Lift chains are tensioned by pushing their lower sprocket down. This part is the fixed nut for the screw that pushes.

- It is welded to the upright outer face of a steel beam.
- The sprocket's hanger is a 10 mm plate that slides up and down on the same face, 24 mm in all. The part sticks out through a window in it, 38 mm wide and 47 mm high.
- The screw is M10, upright, with its axis 25 mm from the beam's face. It presses on a pad on the hanger, 30 mm below the part at mid-travel.
- Tensioning may take 2 kN.
- The setting must stay adjustable for years.
- Four per machine, 160 a year.

The screw pushes 25 mm out from the weld, so this is a small bracket as much as a nut. I saw it from S235 flat bar: 38 mm long, 30 mm wide and 15 mm thick, with one M10 thread through the thickness.

At the root, 2 kN x 25 mm is 50 N m. A 30 x 15 mm section has a modulus of 1125 mm³, which gives 44 MPa. The thread is 1.5 diameters long, and 8 mm of steel remain beyond it.

The window limits the other sizes. A width of 30 mm leaves 4 mm at each side. A height of 15 mm leaves 16 mm above and below at mid-travel, more than the 12 mm that the hanger moves each way.

The corners stay square from the saw.

CAD program (CadQuery, mm):

```python
"""Jack block. Welded on the beam, whose face is at x = -19; z points up. Its screw pushes the pad on the sprocket's hanger down."""

import cadquery as cq

JACK_BLOCK = (38, 30, 15)
JACK_REACH = 25
JACK_SCREW = (10, 60)

result = (
    cq.Workplane("XY")
    .rect(JACK_BLOCK[0], JACK_BLOCK[1])
    .extrude(JACK_BLOCK[2])
    .moveTo(JACK_REACH - JACK_BLOCK[0] / 2, 0)
    .circle(JACK_SCREW[0] / 2)
    .cutThruAll()
)
```
